Two winding drums for watches sit in a panel that slopes 36° across the inside of a box. The panel carries them and hides the drives below.

Datum: the panel's upper face, midway between the drum axes; y runs up the slope.

- Each drum unit has a round spigot, 100 mm across, at x = ±77, y = 0, and a 6.2 mm peg at y = −59 that sets its direction. Both are glued in.
- Two upright supports, 18 mm thick and 136 mm long on the slope, meet the underside at x = ±143, centred on y = −18.4. They must not shift while the glue sets.
- Lined side walls stand 319 mm apart. Measured level from the datum, the lined front wall is 91.5 mm away and the rear one 64.5 mm.
- A 1 mm cover is wrapped round the front and rear edges.
- Each unit weighs up to 1 kg with its watches.
- Needed: 20,000 a year.

The panel is covered, so it needs stiffness and no finish: 6 mm MDF, sawn to 318 × 181.7 mm and routed. That leaves 0.5 mm at each side and room for the cover to fold round the long edges.

The weakest section runs through a spigot hole and its peg hole, where 75 mm of board is left. Two loads of 10 N, each 66 mm inside its support, bend it with 660 N mm. The stress is 660 / (75 × 6² / 6) = 1.5 MPa, far below the 20 MPa or so that MDF bears.

The holes are 100.2 and 6.4 mm, with 0.2 mm for glue. Each support sits in a housing 2 mm deep and 18.2 mm wide, which holds it in place while the glue sets. The housing is 143 mm long, so that the support's square ends clear the 3.5 mm corners the router leaves.

The model, in CadQuery:

```python
"""Deck."""

from math import cos, radians, sin
import cadquery as cq

W = 340
D = 180
WALL = 9
BACK = 12  # the back carries the hinges
OPEN_R = 3.5  # the router leaves round inside corners
LINING = 1.5
LINED_W = W - 2 * (WALL + LINING)
HEAD_X = 77
HEAD_Y = 72
TILT = 36
DRUM_H = 50
SPIGOT_D = 100
BOSS_D = 6.2
PEG_Y = -59
GLUE_PLAY = 0.2
CUP_SEATS = [(x, y, d) for x in (-HEAD_X, HEAD_X) for y, d in ((PEG_Y, BOSS_D), (0, SPIGOT_D))]
SKIN = 1
DECK_T = 6
DECK_PLAY = 0.5
DECK_W, FOLD_R = LINED_W - 2 * DECK_PLAY, DECK_T / 2 + SKIN
DECK_FRONT, DECK_REAR = (round((y - HEAD_Y - (DRUM_H + FOLD_R) * sin(radians(TILT))) / cos(radians(TILT)), 1) for y in (
    WALL + LINING + FOLD_R + DECK_PLAY, D - BACK - LINING - FOLD_R - DECK_PLAY))
DECK_UNDER = DRUM_H + SKIN + DECK_T
SUPPORT_X = 143
SUPPORT_Y = 90
SUPPORT_L = 110
SUPPORT_T = 18
HOUSING_DEEP = 2
HOUSING_W, HOUSING_L = SUPPORT_T + GLUE_PLAY, round(SUPPORT_L / cos(radians(TILT)) + 2 * OPEN_R)
HOUSING_Y = round((SUPPORT_Y - HEAD_Y - (DECK_UNDER - HOUSING_DEEP / 2) * sin(radians(TILT))) / cos(radians(TILT)), 1)

deck = (
    cq.Workplane("XY")
    .moveTo(0, DECK_FRONT)
    .rect(DECK_W, DECK_REAR - DECK_FRONT, centered=(True, False))
    .extrude(-DECK_T)
)
for x, y, d in CUP_SEATS:
    deck = deck.moveTo(x, y).hole(d + GLUE_PLAY)

# housings for the supports
housings = (
    cq.Workplane("XY", origin=(0, HOUSING_Y, -DECK_T))
    .rarray(2 * SUPPORT_X, 1, 2, 1)
    .rect(HOUSING_W, HOUSING_L)
    .extrude(HOUSING_DEEP)
    .edges("|Z")
    .fillet(OPEN_R)
)
deck = deck.cut(housings)

result = deck
```
